The fixed gear of a planetary wheel drive also joins the wheel's bearing housing to the vehicle's side plate. Datum: the seat faced 0.5 mm deep and 112 mm across in the side plate's outer face, and the wheel axis, outward positive.

The plate has an 84 mm bore. A bearing plate inside it ends at −3.8 mm and must be kept from coming out. The housing's face lies at 10.5 mm, with an 84 mm bore 4 mm deep. Six M6 screws on a 97 mm circle run from the housing into the plate.

Three planets of 30 teeth, module 1, 20°, shifted by −0.4 module, run on a 21 mm radius round a 12-tooth sun. Their teeth lie from −1.15 to 10.85 mm, with roots 26.7 mm across. Each pushes the ring's teeth with 633 N at peak.

The wheel's load, 4,905 N, acts at 38 mm, with up to 930 N sideways at the floor. Grease must stay in. The axle is 80 mm above the floor, and 15 mm must stay clear. Yearly need: 600.

Sun and planets settle the teeth: 12 + 2 × 30 = 72. The tips are bored to 69.7 mm, which leaves 0.5 mm over the planets' roots. At 633 / 12 = 53 N per millimetre of face, slow-running teeth in 42CrMo4 need no case hardening, which would distort a thin ring.

The blank is turned from tube, drilled, and broached straight through, so nothing may close either end of the teeth.

Wheel load and side force bend the joint with 4,905 × 0.038 + 930 × 0.08 = 261 N m. The ring therefore has a broad flange, 110 mm across and 10.5 mm thick, clamped between plate and housing by all six screws. It still leaves 25 mm to the floor.

On each side a pilot of 83.96 mm, 3.5 mm long, centres the ring in the plate and the housing on the ring. The inner pilot ends 0.3 mm from the bearing plate and keeps it in place. The flange faces are plain, so a liquid gasket can seal them.

The model, in build123d:

```python
"""Ring gear. z points outward from the ring's inner end, which lies 3.5 mm inside the side plate's faced seat."""

from math import acos, cos, degrees, hypot, pi, radians, sin, tan
from build123d import *

REGISTER = 0.04
CLEAR = {3: 3.4, 4: 4.5, 5: 5.5, 6: 6.6}
EDGE = 0.5  # lead-in chamfer
WHEEL_X = 114
BOX_W = 208
SPOT = 0.5
MODULE, BACKLASH = 1, 0.06
RING_Z = 72
SHIFT = 0.4
DRUM_D, DRUM_W = 110, WHEEL_X - BOX_W / 2 + SPOT
PILOT_D = 84
PILOT_H = 3.5
BOLT_PCD = 97
RING_L = DRUM_W + 2 * PILOT_H
RING_TIP = 69.7  # the tips are shortened to clear the planets' roots


def polar(r, angle):
    return (r * cos(radians(angle)), r * sin(radians(angle)))


def circle_of(pcd, count, first=0):
    return [polar(pcd / 2, first + 360 * k / count) for k in range(count)]


def tip_d(teeth, module=MODULE, shift=0):
    return module * (teeth + 2 + 2 * shift)


def broken(points):
    """(d, z) corners as (r, z, arc radius or 0). A third number breaks a corner: a chamfer, or if negative a radius."""
    flat, out = [Vector(p[0] / 2, p[1]) for p in points], []
    for k, p in enumerate(points):
        if len(p) == 2:
            out.append((flat[k].X, flat[k].Y, 0))
            continue
        before, after = (flat[k] + (flat[j % len(flat)] - flat[k]).normalized() * abs(p[2]) for j in (k - 1, k + 1))
        left = (flat[k] - before).cross(after - flat[k]).Z > 0
        out += [(before.X, before.Y, 0), (after.X, after.Y, 0 if p[2] > 0 else p[2] if left else -p[2])]
    return out


def half_section(outside, inside=None):
    """A turned piece's section, from its outside and its bore, both listed along z."""
    inside = inside or [(0, outside[0][1]), (0, outside[-1][1])]
    path = broken(outside + inside[::-1])
    with BuildSketch(Plane.XZ, mode=Mode.PRIVATE) as section:
        with BuildLine():
            for a, b in zip(path[-1:] + path, path):
                if b[2]:
                    RadiusArc(a[:2], b[:2], b[2])
                elif hypot(b[0] - a[0], b[1] - a[1]) > 1e-6:
                    Line(a[:2], b[:2])
        make_face()
    return section.sketch


def plain(d, length, edge=EDGE):
    return [(d, 0, edge), (d, length, edge)] if edge else [(d, 0), (d, length)]


def flank(teeth, module, shift, backlash, root, tip, blend=0.3):
    """One flank of a 20 degree involute tooth as (radius, degrees off the tooth's middle), from the root to the tip."""
    pitch, pressure = module * teeth / 2, radians(20)
    base = pitch * cos(pressure)
    half = (module * (pi / 2 + 2 * shift * tan(pressure)) - backlash) / (2 * pitch) + tan(pressure) - pressure
    start = max(base, root / 2 + blend * module)
    radii = [start + (tip / 2 - start) * (k / 4) ** 1.3 for k in range(5)]
    points = [(r, degrees(half - tan(acos(base / r)) + acos(base / r))) for r in radii]
    return [(root / 2, points[0][1] + degrees(0.7 * blend * module / pitch))] + points if blend else points


def pattern_of_gaps(teeth, side, back, z):
    """One gap, drawn from its flank and closed at the radius `back`, and patterned round on the plane at z."""
    with BuildSketch(mode=Mode.PRIVATE) as gap:
        with BuildLine():
            low, high = [polar(r, -a) for r, a in side], [polar(r, a) for r, a in side]
            Spline(low)
            Spline(high)
            Line(low[0], high[0])
            Polyline(low[-1], polar(back, -side[-1][1]), polar(back, side[-1][1]), high[-1])
        make_face()
    with BuildSketch(Plane.XY.offset(z), mode=Mode.PRIVATE) as gaps:
        with PolarLocations(0, teeth, 180 / teeth):
            add(gap.sketch)
    return gaps.sketch


HUB_SCREWS = circle_of(BOLT_PCD, 6)
RING_GAP = flank(RING_Z, MODULE, -SHIFT, -BACKLASH, RING_TIP, tip_d(RING_Z, shift=-SHIFT) + 0.5 * MODULE, 0)
RING_GEAR = ([(PILOT_D - REGISTER, 0, EDGE), (PILOT_D - REGISTER, PILOT_H), (DRUM_D, PILOT_H, EDGE), (DRUM_D, RING_L - PILOT_H, EDGE),
              (PILOT_D - REGISTER, RING_L - PILOT_H), (PILOT_D - REGISTER, RING_L, EDGE)], plain(RING_TIP, RING_L, 0))

with BuildPart() as ring:
    revolve(half_section(*RING_GEAR), Axis.Z)
    extrude(pattern_of_gaps(RING_Z, RING_GAP[::-1], RING_TIP / 2 - 1, 0), RING_L, dir=(0, 0, 1), mode=Mode.SUBTRACT)
    with Locations(*HUB_SCREWS):
        Hole(CLEAR[6] / 2)

result = ring.part
```
